- Overload clutch in a toy's dance drive: it passes torque from a loose gear to the output shaft and lets go when a child holds a foot.
- Shaft: a knurl 3.2 across and 3.2 long, starting at a collar 4.6 across. The collar's face is the datum.
- Gear: nylon, its face 3.5 mm from the datum, with six radial pockets 1 mm deep and 45 degree flanks, between 3.2 and 6.3 mm radius. A spring presses it this way with 5.6 N, and it can back off over 1 mm.
- Slip wanted near 0.06 N m; the shaft joint must hold 0.1 N m.
- A pinion nearby leaves 20 mm of diameter.
- Greased, 30,000 a year.

It has to slip many times without wearing the gear, so I choose acetal against the nylon, injection moulded with the ridges in the core.

Six ridges, 1 mm high with 45 degree flanks, fill the gear's pockets. They reach from 3.4 to 6.1 mm radius on a plate 13 mm across and 1.8 mm thick. At 0.1 N m they share 100 / 4.75 = 21 N, only 3.5 N each. Their tops are 0.6 mm flats, so there is no sharp crest to chip as they ride over.

Behind the plate a hub, 6.4 mm across at its end, fills the rest of the 3.5 mm up to the collar. That gives the whole knurl something to bite. The bore is 3.08 mm, 0.12 mm under the knurl, with about 1.7 mm of wall round it. A 0.3 mm chamfer at the hub's end leads it onto the knurl. Pressed up to the collar, it sets its own place.

CAD program (OpenSCAD, mm):

```openscad
/* Clutch dog. z points to the gear, whose face is z = 0; the collar's face, the datum, is at z = -3.5.

DOG_X and OUTPUT_X are the places of the collar's face and the gear's face along the shaft.
*/

$fn = 96;
eps = 0.01;

PLATE = 1.8;  // wall of acetal and nylon pieces
DRAFT = 1;
OUTPUT_X = -4.9;
SHAFT_D = 3;
DOG_D = 13;
DOG_X = -8.4;
RATCHET_TEETH = 6;
RATCHET_H = 1;

collar_z = DOG_X - OUTPUT_X;
bore_r = SHAFT_D / 2 + 0.04;
bore_chamfer = 0.3;

function lean(length, draft = DRAFT) = abs(length) * tan(draft);

// A round post, d across at its tip.
module peg(tip, root, d, draft = DRAFT) {
    translate([0, 0, tip])
        cylinder(h = root - tip, r1 = d / 2, r2 = d / 2 + lean(root - tip, draft));
}

// The clutch's ridges with flanks of 45 degrees, standing on z = 0.
module ratchet() {
    foot = RATCHET_H + 0.3;
    flank = [
        [-foot, -eps], [foot, -eps], [foot, 0],
        [0.3, RATCHET_H], [-0.3, RATCHET_H], [-foot, 0]
    ];
    for (k = [0 : RATCHET_TEETH - 1])
        rotate(360 * k / RATCHET_TEETH)
            translate([3.4, 0, 0])
                rotate([90, 0, 90])
                    linear_extrude(2.7)
                        polygon(flank);
}

module bore() {
    translate([0, 0, collar_z - eps])
        cylinder(h = RATCHET_H - collar_z + 2 * eps, r = bore_r);
    translate([0, 0, collar_z - eps])
        cylinder(h = bore_chamfer + 2 * eps, r1 = bore_r + bore_chamfer + eps, r2 = bore_r - eps);
}

module dog() {
    difference() {
        union() {
            translate([0, 0, -PLATE])
                cylinder(h = PLATE, d = DOG_D);
            peg(collar_z, -1, 6.4);
            ratchet();
        }
        bore();
    }
}

dog();
```
